- Foot of a robot's stand, on a cabinet frame. Datum: middle of the anchor pattern, z = 0 on the frame.
- Four M10 bolts come up from below at (±130, ±165). Nobody can reach the upper side with a spanner once it stands there.
- A steel column, 100 mm square, stands at (0, -40), with four 6 mm ribs that reach out to x = ±140 at y = -72 and -8.
- Skin brackets: M5 screws from above at (±18, ±180) and (±151, ±18).
- A panel on top carries three sockets at x = -45, 0 and 45, y = 90. Each is 25 mm wide and hangs 9 mm below the panel; plugs come from below. The panel's M5 screws are at (±85, 68) and (±85, 112).
- The skin around it leaves a squarish oval of about ±260 by ±240 mm.
- Tipping moment 200 N m. Indoors, with spills.
- 60 a year.

Since the column is welded on, the plate is S235, laser-cut with its window, tapped, and powder-coated after welding.

It is 320 by 400 mm, enough to hold every screw. The anchor holes are threaded, so the bolts need no nuts on top. The load on them is small: 200 N m over the shorter spacing, 260 mm, is 769 N on a pair, 385 N a bolt.

The 10 mm thickness does two jobs. It gives the M10 bolts one diameter of thread, and it hides the sockets, which end 1 mm above the frame's level. They hang in a window of 150 by 46 mm. This leaves 10 mm from its ends to the middle of the panel's screws.

All bracket and panel holes are M5 threads right through, so they too need no nuts. The corners are rounded to 40 mm.

The part in FreeCAD (millimetres):

```python
"""Base plate."""

import FreeCAD as App
import Part
from FreeCAD import Vector

STAND_PLATE, STAND_THICK, STAND_BOLTS, STAND_WAY = (320, 400), 10, (130, 165), (150, 46)
BRACKET_SCREWS = 18
BRACKET_FOOT = 165
SIDE_FOOT = 142
PANEL_Y = 90
PANEL_SCREWS = (85, 22)


def rounded_box(width, length, height, radius, y=0, z=0):
    """A box centred on (0, y) and standing on z, its upright edges rounded."""
    box = Part.makeBox(width, length, height, Vector(-width / 2, y - length / 2, z))
    upright = [e for e in box.Edges if e.BoundBox.ZLength > height / 2]
    return box.makeFillet(radius, upright)


def corners(half_x, half_y, y=0, z=0):
    return [Vector(a * half_x, y + b * half_y, z) for a in (-1, 1) for b in (-1, 1)]


def stand_taps(spots, d=5):
    """Tapped holes right through. A thread stands at its major diameter."""
    return [Part.makeCylinder(d / 2, STAND_THICK + 2, p - Vector(0, 0, 1)) for p in spots]


LOW_FEET = corners(BRACKET_SCREWS, BRACKET_FOOT + 15)
SIDE_FEET = corners(SIDE_FOOT + 9, BRACKET_SCREWS)
PANEL_FEET = corners(*PANEL_SCREWS, PANEL_Y)


def stand_tapped_holes():
    return stand_taps(corners(*STAND_BOLTS), 10) + stand_taps(LOW_FEET + SIDE_FEET + PANEL_FEET)


plate = rounded_box(*STAND_PLATE, STAND_THICK, 40)
way = rounded_box(*STAND_WAY, STAND_THICK + 2, 15, y=PANEL_Y, z=-1)
plate = plate.cut([way] + stand_tapped_holes())

result = plate
Part.show(result)
```
